Eight leads come up through the hollow vertical axis of a robot and must be held where they reach the turning part, so that all the twist stays in the 1.1 m below. The axis turns 175° each way. Two leads are 11 mm thick, one 9, one 7, three 6.5 and one 4 mm. Their plugs are already on and are bigger than the leads. An aluminium holder, 10 mm thick with a 44 mm bore, turns with the arm and surrounds your part; below it the leads run on in a 44 mm sleeve. Grip each lead without cutting into its jacket. There may be some grease about. We build 200 robots a year, with one of these in each.

Plugged leads can't be threaded through closed holes, so the clamp has to open. I make it a soft disc with a hole for each lead and a slit from every hole to the rim. The leads are laid in from the side, and the holder's bore closes the slits.

The disc is 45.2 mm across for a 44 mm bore, so pressing it in squeezes it onto the leads. Each hole is 0.4 mm smaller than its lead. Seven leads stand in a ring round the 7 mm one, with at least 4 mm of rubber between holes; the middle lead's slit runs out between two of the others.

NBR stands grease and is soft on the jackets. Cut by laser from 10 mm sheet, the disc is as thick as its holder, and each 0.2 mm slit is a single pass of the beam. A mould wouldn't pay for 200 a year.

The part in OpenSCAD (millimetres):

```openscad
// Harness clamp. A rubber disc, slit to each hole so that plugged leads are laid in, which its holder squeezes onto them.

$fn = 96;

SLEEVE_BORE = 44;
HARNESS = [[1, 13, 11], [13, 4, 11], [10, -10, 9], [-1, -14, 6.5], [-11, -9, 6.5], [-13, 2, 6.5], [-1, -1, 7], [-10, 11, 4]];  // place and diameter of the leads to J1 to J6 and the feeder, and of the earth bond
HARNESS_CLAMP_T = 10;
HARNESS_SLIT = 0.2;
CLAMP_DISC_D = SLEEVE_BORE + 1.2;
LEAD_GRIP = 0.4;
SLIT_ANGLES = [for (h = HARNESS) norm([h[0], h[1]]) < h[2] ? 196 : atan2(h[1], h[0])];  // outward; the middle lead's runs between two others

module clamp() {
    difference() {
        circle(d = CLAMP_DISC_D);
        for (i = [0 : len(HARNESS) - 1])
            translate([HARNESS[i][0], HARNESS[i][1]])
                rotate(SLIT_ANGLES[i]) {
                    circle(d = HARNESS[i][2] - LEAD_GRIP);
                    translate([0, -HARNESS_SLIT / 2])
                        square([SLEEVE_BORE, HARNESS_SLIT]);
                }
    }
}

linear_extrude(height = HARNESS_CLAMP_T)
    clamp();
```
